A motor's front ball bearing must be clamped in its bracket so that it locates the rotor. Measure from the bearing's rear face, on its axis.

- Bearing: 62 mm outside; the outer ring's flat face starts at 53.7 mm diameter, and only this ring may be touched. It stands 0.2 mm out of the bracket.
- Three M5 screws come through the bracket from the front, on a 71 mm circle at 90°, 210° and 330°. They reach 5.8 mm past the datum, and there is no access for a nut.
- The rotor can push the bearing rearward with 196 N.
- A 36 mm shaft collar turns inside.
- The surrounding bore is 89 mm.
- Live windings begin 7.5 mm behind the datum, with the screws pointing between the coils; keep at least 2 mm of air.
- Dry, inside a closed motor.
- 6,000 a year.

With no room for nuts, the clamp has to carry its own threads. A flat ring of S235 does this cheaply: it is blanked in one stroke, then drilled, tapped and zinc plated. The 4.2 mm core holes are narrower than the plate is thick, which is hard on a punch.

It is 5 mm thick. That gives six turns of M5 thread and leaves 2.5 mm of air to the windings. The thrust is only 196/3 = 65 N a screw, so it is tightening that loads the ring. At the 6 N m usual for M5, each screw pulls with about 6 kN, 4.5 mm outside the bearing, and bends the 15 x 5 mm section to 6000 x 4.5 x 0.58/62.5 = 250 MPa, over S235's yield of 235. Tighten the screws to 3 N m: that halves it to 125 MPa, and still clamps the bearing with 9 kN.

The 54 mm bore bears on the outer ring alone and clears the turning collar by 9 mm all round. The 84 mm outside leaves 4 mm of metal beyond each thread and 2.5 mm to the surrounding bore. Because the bearing stands 0.2 mm proud, the ring meets it before the bracket, and the screws' pull goes into the bearing.

The part in OpenSCAD (millimetres):

```openscad
// Bearing retainer. Its rear face is at z = 0, and it meets the bearing's rear face at z = 5.

$fn = 96;

RETAINER_PCD = 71;
RETAINER_D = 84;
RETAINER_BORE = 54;
RETAINER_T = 5;
SPACER_ANGLES = [90, 210, 330];

eps = 0.01;

difference() {
    cylinder(d = RETAINER_D, h = RETAINER_T);
    translate([0, 0, -eps])
        cylinder(d = RETAINER_BORE, h = RETAINER_T + 2 * eps);
    for (a = SPACER_ANGLES)
        rotate([0, 0, a])
            translate([RETAINER_PCD / 2, 0, -eps])
                cylinder(r = 5 / 2, h = RETAINER_T + 2 * eps);
}
```
